One of a gripper finger's two pivots sits between an upper and a lower link. This bush is the journal that the finger turns on.

- The finger is anodised aluminium, 6 mm thick, with a reamed 5 mm hole.
- An M3 screw passes through upper link and bush into the lower link, and clamps all three together.
- Each link floats endwise on its own pivot, so the links' facing sides can stand anywhere from 6.2 to 7.0 mm apart.
- The finger must stay free when the screw is tight.
- Side load: up to 115 N, at slow part turns, without oil.
- 400 a year, two to each gripper.

The length matters most, because the bush also sets the distance between the links. At 6.4 mm it leaves the finger 0.4 mm of play under a tight screw, and it lies within the 6.2 to 7.0 mm that the links can take up without binding.

I turn it from C360 brass, which cuts cleanly and runs dry against anodised aluminium. The outside is 4.94 mm, a loose running fit in the 5 mm hole. Between its broken edges the bush is 5.8 mm long at full diameter, so the load spreads over 4.94 × 5.8 mm, or 4.0 MPa.

The bore is 3.1 mm, close on the screw, so the bush cannot shift far sideways before it is clamped. That leaves a wall of 0.9 mm. Both outer edges are broken by 0.3 mm, so it goes in either way round.

CAD program (OpenSCAD, mm):

```openscad
// Finger bush. A finger turns on it.

$fn = 96;

SHEET = 3;
COLLAR = 1.6;
END_PLAY = 0.4;
BUSH_D = 4.94;
BUSH_BORE = 3.1;
BUSH_EDGE = 0.3;
FINGER_BUSH_H = SHEET + 2 * COLLAR + END_PLAY / 2;

// A plain ring on z = 0 with broken outer edges.
module sleeve(bore, outside, height, edge) {
    rotate_extrude()
        polygon([
            [bore / 2, 0],
            [outside / 2 - edge, 0],
            [outside / 2, edge],
            [outside / 2, height - edge],
            [outside / 2 - edge, height],
            [bore / 2, height]
        ]);
}

sleeve(BUSH_BORE, BUSH_D, FINGER_BUSH_H, BUSH_EDGE);
```
